Under a pool cleaner's chassis this part is the skid and the mouth that draws in 11.5 m³/h of dirty water (x forward from midway between the axles, z up from the pool floor, mm). The chassis floor, underside at z 15, has a 32 × 166 hole centred at x −100, a 5 mm locating pin at the origin that ends at z 10, bosses for 4.2 mm screws at (−104, ±115) and (28, ±124), and screw heads hanging to z 11.5 at (−6, ±100) and (44, ±100); the dirt basket's inlet, also 32 × 166, starts at z 28. A 2 mm rubber wiper is held along the rear edge, there is room from x −135 to 55 and to y ±143, the full 196 N may rest on the part at the pool's edge, it must flood, and 30,000 a year are needed.

The machine may land on this plate, so its load should go straight into the chassis. I mould a shallow ABS tray, 2.5 mm thick, whose side walls and three cross ribs touch the chassis floor. Its underside is 9 mm above the pool floor.

The mouth is 40 × 174 mm and narrows to 26 × 160 mm, where the water reaches 0.77 m/s. The throat rises through the chassis to z 38, well inside the basket's inlet, and its tapered tip guides the basket on.

Four screws sit in wells, and their heads end 0.3 mm above the underside. A 5.3 mm hole takes the locating pin, and four 10 mm holes clear the hanging screw heads.

At the rear, two ribs squeeze the wiper by 0.4 mm and four pegs hold it. Notches in the side walls let every bay flood. A two-plate mould forms it all.

CAD program (FreeCAD, mm):

```python
"""Base plate. Skid under the chassis with the flared intake; its rear edge clamps the wiper."""

import math
import FreeCAD as App
import Part
from FreeCAD import Vector

DRAFT = 0.6  # degrees, on moulded walls, where a piece names no other
SLOPE = math.tan(math.radians(DRAFT))
WALL, ROOT_R = 2.5, 1.5  # and the radius in a wall's root
SIDES = (1, -1)  # left, right
CLEAR = {2.9: 3.2, 3: 3.4, 3.5: 3.9, 4: 4.5, 4.2: 4.6, 4.8: 5.3}
SHUT_OFF = 0.06
FLOOR_Z = 15
INTAKE_X, INTAKE = -100, (26, 160)
BASE_X, BASE_HALF, BASE_Z, BASE_SEAT, WIPER_HALF, WIPER_PEGS = (-128, 54), 139, 9, 12.8, 120, (-90, -30, 30, 90)
BASE_RIBS, BASE_VENTS = (-60, -25, 12), (-80, -42, -6, 32)
BASE_SCREWS = [(x, s * y) for x, y in ((-104, 115), (28, 124)) for s in SIDES]
BOX_FEET = [(x, y) for x in (-6, 44) for y in (100, -100)]
BASKET_Z = 28

UP = Vector(0, 0, 1)
DOWN = Vector(0, 0, -1)


def rod(at, way, d, length, end_d=None):
    """A cylinder or cone that starts at a point."""
    if end_d:
        return Part.makeCone(d / 2, end_d / 2, length, Vector(*at), way)
    return Part.makeCylinder(d / 2, length, Vector(*at), way)


def post(tip, way, d, length):
    """A boss or core pin, d across at its tip, that grows by the draft toward its root."""
    return rod(tip, way, d, length, d + 2 * length * SLOPE)


def pad(u0, u1, v0, v1, r=0.0, w=0.0):
    """A rectangle at height w, with round corners if r is given."""
    if r <= 0:
        return Part.makePolygon([Vector(u, v, w) for u, v in ((u0, v0), (u1, v0), (u1, v1), (u0, v1), (u0, v0))])
    corners = ((u1 - r, v0 + r, 270), (u1 - r, v1 - r, 0), (u0 + r, v1 - r, 90), (u0 + r, v0 + r, 180))
    arcs = [Part.makeCircle(r, Vector(u, v, w), UP, a, a + 90) for u, v, a in corners]
    edges = []
    for arc, following in zip(arcs, arcs[1:] + arcs[:1]):
        start = arc.valueAt(arc.LastParameter)
        end = following.valueAt(following.FirstParameter)
        edges += [arc, Part.makeLine(start, end)]
    return Part.Wire(edges)


def rib(u0, u1, v0, v1, root, tip, r=0.0, slope=SLOPE):
    """A rib, pocket or tub along z: full size at its root, smaller by the draft at its tip."""
    less = abs(tip - root) * slope
    return Part.makeLoft([pad(u0, u1, v0, v1, r, root), pad(u0 + less, u1 - less, v0 + less, v1 - less, r and r - less, tip)], True, True)


def eased(pocket, r, floor):
    """A pocket whose level floor, at this height, meets its walls in a radius."""
    return pocket.makeFillet(r, [e for e in pocket.Edges if abs(e.CenterOfMass.z - floor) < 0.01])


def throat(more, z):
    return pad(INTAKE_X - INTAKE[0] / 2 - more, INTAKE_X + INTAKE[0] / 2 + more, -INTAKE[1] / 2 - more, INTAKE[1] / 2 + more, 6 + more, z)


def base_vents():
    """Notches in the base plate's side walls, through which each of its bays floods."""
    return [rib(x - 10, x + 10, -200, 200, FLOOR_Z, BASE_Z + WALL, 0, SHUT_OFF) for x in BASE_VENTS]


(x0, x1), top, screws = BASE_X, BASE_Z + WALL, BASE_SCREWS

plate = rib(x0, x1, -BASE_HALF, BASE_HALF, FLOOR_Z, BASE_Z, 8, 0.25)
plate = plate.cut(eased(rib(x0 - 5, x1 - 2.5, -BASE_HALF + 2.5, BASE_HALF - 2.5, FLOOR_Z, top, 6, 0.25), ROOT_R, top))
plate = plate.fuse(
    [rib(x, x + 1.6, -WIPER_HALF, WIPER_HALF, top, FLOOR_Z - 1.6) for x in (x0 + 1, x0 + 7)]
    + [post((x0 + 4.8, y, FLOOR_Z), DOWN, 3, FLOOR_Z - top) for y in WIPER_PEGS]
).removeSplitter()
plate = plate.fuse([rib(x, x + 1.6, -BASE_HALF + 2, BASE_HALF - 2, top, FLOOR_Z) for x in BASE_RIBS]).removeSplitter()
plate = plate.cut(base_vents()).removeSplitter()

plate = plate.fuse(Part.makeLoft([throat(7.5, top), throat(2.8, FLOOR_Z - 0.5), throat(2.35, BASKET_Z + 8), throat(1.2, BASKET_Z + 10)], True, True))
plate = plate.fuse([rod((x, y, top), UP, 13.4, FLOOR_Z - top, 13) for x, y in screws]).removeSplitter()
plate = plate.cut(Part.makeLoft([throat(7, BASE_Z), throat(0.3, FLOOR_Z - 1), throat(0, BASKET_Z + 10)], True, True))

plate = plate.cut(
    [post((x, y, BASE_SEAT), DOWN, 9, 5) for x, y in screws]
    + [rod((x, y, BASE_SEAT), UP, CLEAR[4.2], 5) for x, y in screws]
    + [rod((0, 0, BASE_Z), UP, 5.3, WALL)]
)
plate = plate.cut([rod((x, y, BASE_Z), UP, 10, WALL) for x, y in BOX_FEET])  # under the screw heads that hang from the chassis

result = plate.removeSplitter()
Part.show(result)
```
